This piece carries the front roller of a 2.3 kg floor robot and lets it trail freely in any direction. It turns in a round recess that narrows from 38.6 mm across at its mouth to 38.1 at its roof, 31 mm above the floor, and hangs on a knurled 4 mm steel stem, whose 7 mm collar has its underside 30 mm up and which reaches 7.8 mm below that. The roller, 15 mm in diameter and 17 wide, runs on a loose 2.5 × 24 mm steel pin 9 mm behind the stem's axis and 7.5 mm up, and must come out for the removal of hair; it bears about 4 N, and up to 16 N rearward when the robot pushes against a 5 mm sill. We need 60,000 a year.

Acetal suits both jobs here: it slides over a sill, and it is springy enough for a snap. It is injection moulded, parted at the upper rim.

The body is 37.2 mm across at its upper rim, which leaves about 0.5 mm all round in the recess. Its underside is a dome that starts 4.6 mm above the floor and rises outward, so a sill's edge meets a slope. Above, it is hollowed to a 1.6 mm skin.

The pin enters two slots from below through 2.1 mm necks. The front wall of each slot is a jaw 1.2 mm thick, slit free, that gives 0.4 mm. Over 6.1 mm of free length the strain is 1.5 × 1.2 × 0.4 / 6.1² = 1.9 %, acceptable for occasional removal. The rear walls and roofs are rigid, because the sill's push and the weight go there.

The stem is pressed into a 3.88 mm bore in an 8 mm post. The roller has 0.8 mm at each end and 1.2 mm above.

The part in CadQuery (millimetres):

```python
"""Caster swivel."""

from math import radians, tan
import cadquery as cq

SIDES = (1, -1)
THIN = 1.6
DRAFT = 0.6
CASTER_R = 19.3
TRAIL = 9
ROLLER_D = 15
ROLLER_W = 17
CASTER_ROOF_Z = 31
STEM_D = 4
ROLLER_PIN = (2.5, 24)


def prism(at, size, start, end, taper=DRAFT, r=0):
    """A block with corner radius r, of that size at the start level; its walls lean in by the taper on the way."""
    if taper < 0:  # drawn from its wide end
        by = abs(end - start) * tan(radians(-taper))
        size, r = grown(size, by), r and r + by
        start, end = end, start
    sketch = cq.Sketch().rect(*size)
    if r:
        sketch = sketch.vertices().fillet(r).reset()
    return cq.Workplane("XY", origin=(*at, start)).placeSketch(sketch).extrude(end - start, taper=abs(taper))


def grown(size, by):
    return size[0] + 2 * by, size[1] + 2 * by


def cone(d, start, end, taper=DRAFT):
    """A round post about z, of diameter d at the start level."""
    height = abs(end - start)
    return cq.Solid.makeCone(
        d / 2, d / 2 - height * tan(radians(taper)), height, cq.Vector(0, 0, start), cq.Vector(0, 0, end - start)
    )


SWIVEL_R, SWIVEL_Z, SWIVEL_TOP_Z, STEM_COLLAR, STEM_GRIP = CASTER_R - 0.7, 4.6, 26, 1, 7.8
ROLLER_Z = ROLLER_D / 2
JAW_T, JAW_SLIT, JAW_ZS, JAW_LIP, JAW_LIP_Z, JAW_LEAD_IN = 1.2, 0.8, (5.4, 12.5), 0.2, 6.4, 20  # the snap of the roller's axle


def swivel_dome(by):
    """Round above, and domed toward the roller below."""
    low, high = (14 - by / 2, SWIVEL_Z + by), (30 - by, 15 + by)
    profile = (
        cq.Sketch()
        .polygon([(0, SWIVEL_Z + by), low, high, (31 - by, 30), (0, 30), (0, SWIVEL_Z + by)])
        .vertices(cq.selectors.NearestToPointSelector((*low, 0)))
        .fillet(3)
        .reset()
        .vertices(cq.selectors.NearestToPointSelector((*high, 0)))
        .fillet(12)
        .reset()
    )
    return (
        cq.Workplane("YZ")
        .placeSketch(profile)
        .revolve(360, (0, 0, 0), (0, 1, 0))
        .translate((0, TRAIL, 0))
        .intersect(cone(2 * (SWIVEL_R - by), SWIVEL_TOP_Z + bool(by), 0))
    )


def roller_pocket(by, start, end, taper=DRAFT):
    y0, y1 = -3.2, 20
    block = prism((0, (y0 + y1) / 2), grown((ROLLER_W + 1.6, y1 - y0), by), start, end, taper, 3 + by)
    return block.intersect(cone(2 * (SWIVEL_R - 1.2 + 0.6 * by), start, end, taper))


(d, length), roof = ROLLER_PIN, ROLLER_D + 1.2
neck, flare = d / 2 - JAW_LIP, (JAW_LIP_Z - SWIVEL_Z) * tan(radians(JAW_LEAD_IN))
jaws_at, jaws = (0, TRAIL - neck - JAW_T / 2), (length - 1, JAW_T)
jaw_room = grown(jaws, JAW_SLIT)

works = roller_pocket(1.5, roof + THIN, 0, -DRAFT)
axle_seat = prism((0, TRAIL), (length + 3.4, d + 3), ROLLER_Z + 3, 0, -DRAFT)
jaw_seat = prism(jaws_at, grown(jaw_room, 1.5), JAW_ZS[1] + THIN, 0, -DRAFT)
swivel = swivel_dome(0).cut(swivel_dome(THIN).cut(works).cut(axle_seat).cut(jaw_seat))

# The stem's boss is rooted in the roof
swivel = swivel.union(cq.Workplane(obj=cone(2 * STEM_D, CASTER_ROOF_Z - STEM_COLLAR, roof + THIN / 2, -DRAFT)))
swivel = swivel.cut(roller_pocket(0, SWIVEL_Z - 1, roof))

# The axle snaps into two slots with flared mouths. Their rear walls are rigid; their front walls are springy jaws, slit free all round
swivel = swivel.cut(
    prism(jaws_at, jaw_room, SWIVEL_Z, JAW_ZS[1]).cut(prism(jaws_at, jaws, JAW_ZS[0], JAW_ZS[1], -DRAFT))
)
flank = [(neck + flare, SWIVEL_Z), (neck, JAW_LIP_Z), (neck, ROLLER_Z)]
mouth = [(TRAIL + s * y, z) for s in SIDES for y, z in flank[::s]]
side_view = cq.Workplane("YZ", origin=(-length / 2 - 0.2, 0, 0))
slots = (
    side_view.polyline(mouth)
    .close()
    .extrude(length + 0.4)
    .union(side_view.center(TRAIL, ROLLER_Z).circle(d / 2).extrude(length + 0.4))
)
swivel = swivel.cut(slots)

stem_hole = (
    cq.Workplane("XY", origin=(0, 0, CASTER_ROOF_Z))
    .circle((STEM_D - 0.12) / 2)
    .extrude(-(STEM_COLLAR + STEM_GRIP + 0.2))
)
swivel = (
    swivel.cut(stem_hole)
    .cut(cq.Workplane(obj=cone(STEM_D - 0.6, CASTER_ROOF_Z, roof + THIN)))
    .cut(cq.Workplane(obj=cone(STEM_D - 0.12 + 0.8, CASTER_ROOF_Z - STEM_COLLAR, CASTER_ROOF_Z - STEM_COLLAR - 0.5, 45)))
)

result = swivel
```
